- Carries a robot arm on its platform.
- Datum: the platform's face and the arm's upright axis.
- Below: four M8 threads on a 132 mm circle at 45°, and two 6 mm dowels on that circle at 0 and 180°.
- Above: the first joint's round flange, 99.96 mm across, which reaches from 33 to 47 mm up. It has eight M4 threads round its side, 40 mm up, the first at 22.5°.
- A rubber band must grip a 115 mm neck over those screws.
- Cable: an M16 x 1.5 connector enters from the side at 90°, 23.5 mm up. Its coupling nut is 21 mm across. The leads go up inside.
- Load: 190 N m at peak, as twist or as tilt.
- Humid greenhouse.
- 20 a year.

Nearly every surface here is round about one axis, and 20 a year don't pay for a casting pattern. I turn it from thick 6061 tube, then mill, drill and paint it.

The top is a socket, 100 mm across and 14 mm deep, that centres the joint. Eight countersunk screws go in from the side, heads below the surface, so the band lies smooth. At peak, twist puts 190 / 0.05 / 8 = 475 N on each, and tilt at most 4 x 190 / (8 x 0.1) = 950 N.

Below the socket the bore narrows to 92 mm. That makes a floor for the flange and an 11.5 mm wall, thick enough for the connector's thread behind a spot-faced seat.

The base is 149 mm across and 12 mm thick, with counterbored M8 holes and two reamed dowel holes. It is cut flat at 62 mm, which frees the space under the coupling nut.

The part in CadQuery (millimetres):

```python
"""Arm foot."""

import cadquery as cq

CLEAR = {4: 4.5, 8: 9}
CAP_HEAD = {8: 13}
SUNK_HEAD = 2.24  # ISO 10642 head, in diameters
FOOT_TO_SHOULDER = 112
FOOT_R, FOOT_T, FOOT_PCD, FOOT_GRIP, FOOT_FLAT, CONNECTOR_Z = 74.5, 12, 132, 8, 62, 23.5  # four M8 and two dowels
OUT = 65
NECK = 58 - 0.5  # radius of a branch or socket
SOCKET_R, SOCKET, RADIALS, RADIAL_M = 50, 14, 8, 4
RADIAL_SINK = 0.4  # the radial screws' heads lie this far under the round face

FOOT_H = FOOT_TO_SHOULDER - OUT
FOOT_BORE = 46
CONNECTOR_SEAT = NECK - 1.5

# (radius, z), with the chamfers drawn in
ARM_FOOT = [
    (FOOT_BORE, 0.5), (FOOT_BORE + 0.5, 0),
    (FOOT_R - 0.5, 0), (FOOT_R, 0.5),
    (FOOT_R, FOOT_T - 2), (FOOT_R - 2, FOOT_T),
    (NECK + 1, FOOT_T), (NECK, FOOT_T + 1),
    (NECK, FOOT_H - 0.3), (NECK - 0.3, FOOT_H),
    (SOCKET_R + 0.5, FOOT_H), (SOCKET_R, FOOT_H - 0.5),
    (SOCKET_R, FOOT_H - SOCKET), (FOOT_BORE, FOOT_H - SOCKET),
]

foot = cq.Workplane("XZ").polyline(ARM_FOOT).close().revolve(360, (0, 0, 0), (0, 1, 0))

# Flat on the flange
foot = foot.cut(
    cq.Workplane("XY", origin=(0, FOOT_FLAT, 0))
    .box(2 * FOOT_R, FOOT_R - FOOT_FLAT, FOOT_T, centered=(True, False, False))
)

# Flange screws and dowels
foot = (
    foot.copyWorkplane(cq.Workplane("XY", origin=(0, 0, FOOT_T)))
    .polarArray(FOOT_PCD / 2, 45, 360, 4)
    .cboreHole(CLEAR[8], CAP_HEAD[8] + 1, FOOT_T - FOOT_GRIP)
    .copyWorkplane(cq.Workplane("XY", origin=(0, 0, FOOT_T)))
    .pushPoints([(FOOT_PCD / 2, 0), (-FOOT_PCD / 2, 0)])
    .hole(6.02)
)

# Countersunk radial screws of the socket
screw_r = CLEAR[RADIAL_M] / 2
head_r = SUNK_HEAD * RADIAL_M / 2 + RADIAL_SINK
screw = (
    cq.Workplane("XZ", origin=(0, 0, FOOT_H - SOCKET / 2))
    .polyline([
        (SOCKET_R - 0.5, 0), (NECK + 0.6, 0), (NECK + 0.6, head_r), (NECK, head_r),
        (NECK - (head_r - screw_r), screw_r), (SOCKET_R - 0.5, screw_r),
    ])
    .close()
    .revolve(360, (0, 0, 0), (1, 0, 0))
)
for k in range(RADIALS):
    foot = foot.cut(screw.rotate((0, 0, 0), (0, 0, 1), 360 * (k + 0.5) / RADIALS))

# Connector, M16 x 1.5
foot = foot.cut(
    cq.Workplane("XZ", origin=(0, 0, CONNECTOR_Z)).circle(16 / 2).extrude(-(NECK + 1))
).cut(
    cq.Workplane("XZ", origin=(0, CONNECTOR_SEAT, CONNECTOR_Z)).circle(20.5 / 2).extrude(-3)
)

result = foot
```
